Each large cylinder on a rock breaker's boom is pinned between two cheeks that stand much farther apart than its bearing is wide. A boss in each cheek carries the pin. Distances are from the middle plane, in mm.

- Each cheek is 40 thick, from 150 to 190, with a round hole of 110.2.
- The pin is 80 in nominal diameter, turned to 79.9, and passes through both bosses.
- The bearing's inner ring reaches to 40, and needs 1 to 2 of play at each side.
- The cylinder pushes with up to 353 kN at its relief pressure.
- The shop's everyday lathe takes 300.
- Four in a machine, 240 a year.

Left alone between the cheeks, the pin would bend: 177 kN on a free length of 110 mm gives 19.4 kN·m, or 386 MPa in an 80 mm pin. So the boss reaches inward to 41.5 mm from the middle, which leaves 1.5 mm of play beside the bearing, and takes that bending itself. With 150 mm outside and an 80 mm bore it sees about 63 MPa at the cheek's face; the spigot alone would see 204 MPa.

It is turned from S355 bar, 148.5 mm long, well within the lathe. A spigot of 110 x 40 mm fills the cheek's hole with 0.2 mm of slip, and the step to 150 mm seats on the cheek's inner face. That sets the boss square and passes its side load straight into the plate. It is welded in, and the pair is then bored in line, so weld distortion doesn't tilt the pin. A boss turned to 80 mm at once would leave nothing to bore. So the lathe leaves it at 76 mm, and the last 4 mm and the bore's chamfers are cut after welding. The program draws the bore finished, at 80 mm, as the pin needs it. The inner end has an 8 mm chamfer.

CAD program (FreeCAD, mm):

```python
"""Boom boss. It passes through its cheek and reaches to the bearing in the cylinder's eye. z = 0 is the cheek's outer face, 190 from the middle plane, and z runs inward."""

import FreeCAD as App
import Part
from FreeCAD import Vector

LUG = 40
EYE_PLAY = 1.5  # on each side of an arm cylinder's bearing
BOOM_HALF = 150
CHEEK_HALF = BOOM_HALF + LUG

# Boom ram pin
PIN_D = 80
PIN_GRIP = 2 * CHEEK_HALF
SPIGOT = {80: 110, 70: 100}  # of a boss, by its pin


def section(*corners):
    """Half of a turned piece: corners (diameter, z), or (diameter, z, chamfer)."""
    points, plain = [], [Vector(c[0] / 2, 0, c[1]) for c in corners]
    for k, (corner, at) in enumerate(zip(corners, plain)):
        neighbours = (plain[k - 1], plain[(k + 1) % len(plain)])
        points += [at + (other - at).normalize() * corner[2] for other in neighbours] if len(corner) > 2 else [at]
    return Part.Face(Part.makePolygon(points + [points[0]]))


spigot, outside, length = SPIGOT[PIN_D], 2 * PIN_D - 10, (PIN_GRIP - PIN_D) / 2 - EYE_PLAY
# The bore is drawn finished. The lathe leaves it at 76, without chamfers; it is bored in line to 80 and chamfered after welding.
profile = section((PIN_D, 0, 1), (spigot, 0, 1), (spigot, LUG), (outside, LUG), (outside, length, min(8, length - LUG - 2)), (PIN_D, length, 1))

result = profile.revolve(Vector(0, 0, 0), Vector(0, 0, 1), 360)
Part.show(result)
```
